A forklift's load wheel turns on a fixed 40 mm ground axle. This piece holds the axle's outer end in the truck's leg.

- The leg's outer side is two plates welded face to face: 20 mm thick inside, 15 mm outside. Their holes will be cut to suit this piece, 0.3 mm clear all round.
- Nothing may stand out beyond the outer plate's face or the inner plate's inner face.
- The axle's other end sits in a plate 115 mm further inboard. After welding, both holes must be in line, and the axle must slide in and out by hand for a wheel change.
- Load: 13 kN upward, half of one laden wheel.
- Indoor use, with knocks on the leg.
- Two per truck, 300 a year.

Welding pulls the leg out of true, so the axle's hole can't be finished beforehand. The boss is turned from thick S355 tube with stock left in its bore. After welding, it is bored to 40.05 mm in line with the inboard plate.

It has two diameters, one for each plate: 75 mm over 20 mm of length and 85 mm over 15 mm. The step between them seats on the thicker plate's outer face and sets the depth, so both ends finish flush without a gauge.

The welds at the two ends must be ground flush too, so they lie in chamfers on the boss's outer edges. Chamfers of 1 mm would keep a weld throat of only about 1 mm. These are 5 mm, for a throat of about 5 mm with the root fused.

The axle bears on about 33 mm of length: 13,000 / (40 x 33) = 10 N/mm², which is low for steel that doesn't turn. About 17 mm of wall remains around the bore for welding, and about 11 mm at the inner end's weld chamfer. Chamfers of 1 mm at both ends of the bore lead the axle in.

The part in OpenSCAD (millimetres):

```openscad
// Axle boss. Passes through the outer plate, seats with its shoulder on the
// thicker inner one, and is bored in line with the inboard plate after welding;
// drawn as bored. z = 0 is the inner plate's inner face, and z points outward.

$fn = 96;

PLATE = 20;
LEAD_IN = 1;
AXLE_D = 40;
CHEEK_T = 15;
BOSS_D = 85;
BOSS_SPIGOT = 75;
AXLE_BORE = AXLE_D + 0.05;
WELD_ROOM = 5;  // chamfers on the outer edges, filled with weld and ground flush

bore = AXLE_BORE / 2;
spigot = BOSS_SPIGOT / 2;
length = PLATE + CHEEK_T;

// Half the section of the boss, (radius, z), revolved about z.
rotate_extrude()
    polygon([
        [bore + LEAD_IN, 0],
        [spigot - WELD_ROOM, 0],
        [spigot, WELD_ROOM],
        [spigot, PLATE],
        [BOSS_D / 2, PLATE],
        [BOSS_D / 2, length - WELD_ROOM],
        [BOSS_D / 2 - WELD_ROOM, length],
        [bore + LEAD_IN, length],
        [bore, length - LEAD_IN],
        [bore, LEAD_IN]
    ]);
```
